Fixed half of the right rear arm's hinge on a folding spray drone; 20,000 a year, outdoors among farm chemicals.

Datum: the side beam's outer face, mid-height, tail end. Coordinates run forward, up, outward, in mm. The 64 high beam has 5.5 holes at (62, 27.5), (49, 27.5), (110, -27.5), (67, -27.5) and (31, -27.5), 6 mm dowels standing 8 proud at (101, -25) and (51, -25), and a 40 mm port at (42, 2.5) for cables and hose.

The arm closes on a plane centred at (3, 27, 49), facing (-0.55, 0.31, 0.77). Its 10 mm pivot pin runs along (0.40, 0.91, -0.08), 26 behind the plane, 33 forward of centre. The lock lever's 8 mm pin is parallel, 11 behind, 38 rearward. The arm's fork leaves 56.1 mm, the lever's 55.3.

Two adjustable M6 stops meet the arm 17 toward the lever, 19.5 above and below centre, at 4.7 kN each. The beam's face takes 213 N m.

The arm's moment turns through a skew angle into a thin-walled beam, so this piece is highly stressed. I forge it in 7075-T73 and machine only the face on the beam, the hinge face, the lug faces and the holes. T6 is stronger, but it can crack under lasting tension among wet farm chemicals, and the threads and pressed bushes keep it in tension; the yield of T73, about 385 MPa, is still ample. The face on the beam, as forged, can be some tenths of a millimetre out of flat, and the screws would bend the flange to suit, so it carries 1.2 mm of stock and is milled flat.

An 8 mm flange spreads over 117 mm of the beam and takes five M5 threads. The cut for the lug faces leans into its upper front corner and thins that to 4 mm. The screw at (62, 27.5) keeps 6 mm of full thread, about 60 mm2 in shear, which at 270 MPa holds 16 kN against the 12 kN of a fully tightened class 12.9 screw. The cut opens the side of that hole, so it must be drilled and tapped before the lug faces are milled. The dowels stand 50 mm apart, so 213 N m is 4.3 kN each, or about 90 MPa on the flange. Their holes are reamed 6.1 so that any corner fits any beam.

The pivot barrel is 26 mm across round a 12 mm bore for plain bushes. Machined to 54 mm high, it leaves room for their flanges in the fork. The lever's ear is 17 mm across.

The face stands 0.5 mm back from the closing plane, so only the stop screws' heads touch; they sit in 11 mm counterbores. A 32 mm bore leads cables and hose to the beam's port. The forged sides have 3 degrees of draft, the flange 6. A 4 mm fillet joins the hinge's body to the top of the flange, since a die can't fill a sharp corner soundly and cracks would start there. It stops at the flange's edges, so that nothing stands out below the beam. One corner is still drawn sharp, where the flange's tail edge meets the underside of the body: it needs the same 4 mm before the die is cut. The cut for the lug faces would leave such a corner too, above and below, where the arm's lift bends the body: its cutter has a 1 mm corner radius, which is under 0.1 mm high where the lever's fork begins, 0.65 mm off the lug face.

The model, in FreeCAD:

```python
"""Rear corner right, forged in aluminium 7075-T73. The origin is the centre of the plane on which the arm closes, not the brief's datum: x points out of that plane toward the arm, y toward the pivot pin's side, and z down along the pin."""

import math
import FreeCAD as App
import Part
from FreeCAD import Vector

BEAM_H = 64
BEAM_FLANGE = 9
BEAM_OUT, BEAM_Z, BEAM_SLOPE = 222, 520, 15.5
SIDE_FLANGE = 14  # a side beam's lower flange, which takes the rear arm's pull of 3.2 kN sideways to the tail
BEAM_ROW = (BEAM_H - BEAM_FLANGE) / 2
CORNER_DOWEL, CORNER_DOWELS = (6, 16), (204, 254)  # they take the rear arm's 213 N m in the beam's face as 4.3 kN of shear each
ARMS = {"rear": dict(root=(271, 298, 465), azimuth=38.7, slope=8.8, hinge_roll=3.5,
                     flange=(188, 305), steps=(8.3, 8.3), bolts=[(243, 1), (256, 1), (195, -1), (238, -1), (274, -1)])}
PIVOT = (-26, 33)
LEVER_PIVOT = (-11, -38)
PIVOT_D = 10
LEVER_PIN_D = 8
HINGE_BORE = 32
FACE_GAP, STOP_SCREWS = 0.5, [(-17, -19.5), (-17, 19.5)]  # the heads of two screws bridge the gap between the hinge faces and set the lock's preload
STOP_HEAD = (10, 4)
STOP_L = 12
CORNER_HALF = 27
CORNER_FLANGE = 8
FORGE_STOCK = 1.2  # left on the forged faces that are machined, the one on the beam among them
FORGE_FILLET, CUTTER_ROUND = 4, 1  # between the hinge's body and the flange, and in the corner of the cut for the lug faces
X, Y, Z = Vector(1, 0, 0), Vector(0, 1, 0), Vector(0, 0, 1)


def shift(x, y, z):
    return App.Placement(Vector(x, y, z), App.Rotation())


def turn(axis, angle):
    return App.Placement(Vector(0, 0, 0), App.Rotation(axis, angle))


SIDE = turn(X, 90)  # sketch x, z; rises toward -y
END = App.Placement(Vector(0, 0, 0), App.Rotation(Y, Z, X, "ZXY"))  # sketch y, z; rises toward +x


def sin(angle):
    return math.sin(math.radians(angle))


def cos(angle):
    return math.cos(math.radians(angle))


def tan(angle):
    return math.tan(math.radians(angle))


def outline(points, radius=0):
    """A polygon with round corners; a third number is that corner's own radius."""
    corners = []
    for last, p, following in zip(points[-1:] + points, points, points[1:] + points[:1]):
        r, at = p[2] if len(p) > 2 else radius, Vector(p[0], p[1], 0)
        back, on = [(Vector(q[0], q[1], 0) - at).normalize() for q in (last, following)]
        half_angle = math.degrees(back.getAngle(on)) / 2
        lead = r / tan(half_angle)
        middle = at + (back + on).normalize() * (r / sin(half_angle) - r)
        corners.append((r, at + back * lead, middle, at + on * lead))
    edges = []
    for (r, start, middle, end), following in zip(corners, corners[1:] + corners[:1]):
        if r:
            edges.append(Part.Arc(start, middle, end).toShape())
        edges.append(Part.makeLine(end, following[1]))
    return Part.Wire(edges)


def rect(x0, x1, y0, y1, radius=0):
    return outline([(x0, y0), (x1, y0), (x1, y1), (x0, y1)], radius)


def belt(*circles):
    """The outline of a belt laid round circles (x, y, radius)."""
    def touch(a, b):
        angle = math.atan2(b[1] - a[1], b[0] - a[0]) - math.acos((a[2] - b[2]) / math.dist(a[:2], b[:2]))
        return [Vector(c[0] + c[2] * math.cos(angle), c[1] + c[2] * math.sin(angle), 0) for c in (a, b)]
    following = circles[1:] + circles[:1]
    runs = [touch(a, b) for a, b in zip(circles, following)]
    edges = []
    for a, b, c in zip(runs, runs[1:] + runs[:1], following):
        centre = Vector(c[0], c[1], 0)
        middle = centre + (a[1] + b[0] - centre * 2).normalize() * c[2]
        edges += [Part.makeLine(a[0], a[1]), Part.Arc(a[1], middle, b[0]).toShape()]
    return Part.Wire(edges)


def pad(sketch, z0, z1, on=App.Placement()):
    """Draws the sketch from height z0 to z1."""
    section = Part.Face(sketch.translated(Vector(0, 0, z0)))
    return section.extrude(Vector(0, 0, z1 - z0)).transformed(on.toMatrix())


def half_space(plane):
    """All that lies on the side of the plane to which its normal points."""
    return Part.makeBox(3000, 3000, 1500, Vector(-1500, -1500, 0)).transformed(plane.toMatrix())


def spot(place, *point):
    return place.multVec(Vector(*point))


PITCH = {5: 0.8, 6: 1.0}


def drilled(at, along, d, depth, mouth=None):
    r = d / 2
    profile = [(0, -1), *(mouth or [(r, -1)]), (r, depth), (0, depth + r / tan(59)), (0, -1)]
    section = Part.Face(Part.makePolygon([Vector(x, 0, z) for x, z in profile]))
    cutter = section.revolve(Vector(0, 0, 0), Z, 360)
    return cutter.transformed(App.Placement(at, App.Rotation(Z, along)).toMatrix())


def reamed(at, along, d, depth):
    return drilled(at, along, d, depth + 3)


def tapped(at, along, size, length):
    d = size - PITCH[size]
    return drilled(at, along, d, length + 3 * PITCH[size], [(size / 2, -1), (size / 2, length), (d / 2, length)])


SIDES = (1, -1)
BEAM = shift(0, 0, BEAM_Z) * turn(X, -BEAM_SLOPE)
FLIP = turn(X, 180)


def knuckle_place(end):
    a = ARMS[end]
    return shift(*a["root"]) * turn(Z, a["azimuth"]) * turn(Y, -a["slope"]) * turn(X, a["hinge_roll"]) * FLIP


DOWEL_PLAY = 0.1  # in the rear crossbeam and the rear corners, so that any of them goes onto any beam's pair of dowels
SIDE_ROW = (SIDE_FLANGE - BEAM_H) / 2


def corner_seat(end):
    """The side beam's outer face in the corner's own frame, the angle at which the forging is drawn off it, and where it crosses that line."""
    seat = knuckle_place(end).inverse() * BEAM * shift(BEAM_OUT, 0, 0)
    out = seat.Rotation.multVec(X)
    return seat, math.degrees(math.atan2(out.y, out.x)), seat.Base.dot(out) / math.hypot(out.x, out.y)


def corner_holes(end):
    seat = corner_seat(end)[0]
    out = seat.Rotation.multVec(X)
    holes = [drilled(Vector(0, 0, 0), -X, HINGE_BORE, 90),
             reamed(Vector(*PIVOT, CORNER_HALF), -Z, PIVOT_D + 2, 2 * CORNER_HALF),
             reamed(Vector(*LEVER_PIVOT, CORNER_HALF), -Z, LEVER_PIN_D, 2 * CORNER_HALF)]
    holes += [reamed(spot(seat, 0, s, SIDE_ROW), out, CORNER_DOWEL[0] + DOWEL_PLAY, CORNER_FLANGE) for s in CORNER_DOWELS]
    holes += [tapped(spot(seat, 0, s, row * BEAM_ROW), out, 5, 12) for s, row in ARMS[end]["bolts"]]
    for y, z in STOP_SCREWS:
        at = Vector(-FACE_GAP, y, z)
        holes += [drilled(at, -X, STOP_HEAD[0] + 1, STOP_HEAD[1]), tapped(at, -X, 6, STOP_HEAD[1] + STOP_L + 1)]
    return holes


end = "rear"

seat, angle, back = corner_seat(end)
draw, reach = turn(Z, angle), 90
behind = lambda x, y, r: (x - reach * cos(angle), y - reach * sin(angle), r + reach * sin(3))
barrel, ear = (*PIVOT, 13), (*LEVER_PIVOT, 8.5)
tip, half = 24 * sin(angle) + 3, CORNER_HALF + FORGE_STOCK
face, out = seat * END, seat.Rotation.multVec(X)
front, under = Vector(cos(angle + 87), sin(angle + 87), 0), Vector(sin(3) * cos(angle), sin(3) * sin(angle), cos(3))  # the ways that two forged sides of the body face


def clear_flange(way, at):
    """Clears the flange's top outside a forged side, but for the fillet. It bites 0.02 into that side, so that the fillet joins it cleanly."""
    top = spot(seat, CORNER_FLANGE, ARMS[end]["flange"][0], 0)
    level = (way - out * way.dot(out)).normalize()
    lean = way.dot(out) / way.dot(level)
    foot = top + level * ((at - top).dot(way) / way.dot(level) - 0.02)
    plane = App.Placement(foot, App.Rotation(level, out, level.cross(out), "ZXY"))
    return pad(outline([(0, 0, FORGE_FILLET), (150, 0), (150, 30), (-30 * lean, 30)]), -150, 150, plane)


# The flange with its fillet. Above the body its ledge is narrower than the fillet and stays filled; the cut for the lug faces takes that off
y0, y1 = ARMS[end]["flange"]
z0, z1 = -BEAM_H / 2 + 0.2, BEAM_H / 2 + 2
low, high = -FORGE_STOCK, CORNER_FLANGE + FORGE_FILLET + 1
draft = (high - low) * tan(6)
sections = [rect(y0 + d, y1 - d, z0 + d, z1 - d, 4 - d).translated(Vector(0, 0, h)) for h, d in ((low, 0), (high, draft))]
flange = Part.makeLoft(sections, True, True).transformed(face.toMatrix())
flange = flange.cut(clear_flange(front, Vector(*PIVOT, 0) + front * barrel[2]))
flange = flange.cut(clear_flange(under, Vector(tip * cos(angle), tip * sin(angle), half)))

p = pad(belt(ear, (FORGE_STOCK - 2, -34, 2), (FORGE_STOCK - 2, 23, 2), barrel, behind(*barrel), behind(*ear)), -40, 40)
flare = half + 120 * tan(3)
p = p.common(pad(outline([(tip, -half), (tip, half), (tip - 120, flare), (tip - 120, -flare)]), -90, 90, draw * SIDE))
p = p.common(half_space(face * shift(0, 0, -FORGE_STOCK)))
p = p.fuse(flange).removeSplitter()
p = p.cut(half_space(face * FLIP))  # mills the face on the beam flat
p = p.cut(half_space(END * shift(0, 0, -FACE_GAP)))
for way, step in zip(SIDES, ARMS[end]["steps"]):
    lug_cut = outline([(back + step, way * CORNER_HALF, CUTTER_ROUND), (40, way * CORNER_HALF), (40, way * 90), (back + step, way * 90)])
    p = p.cut(pad(lug_cut, -200, 200, draw * SIDE))
p = p.cut(corner_holes(end))

result = p.removeSplitter()
Part.show(result)
```
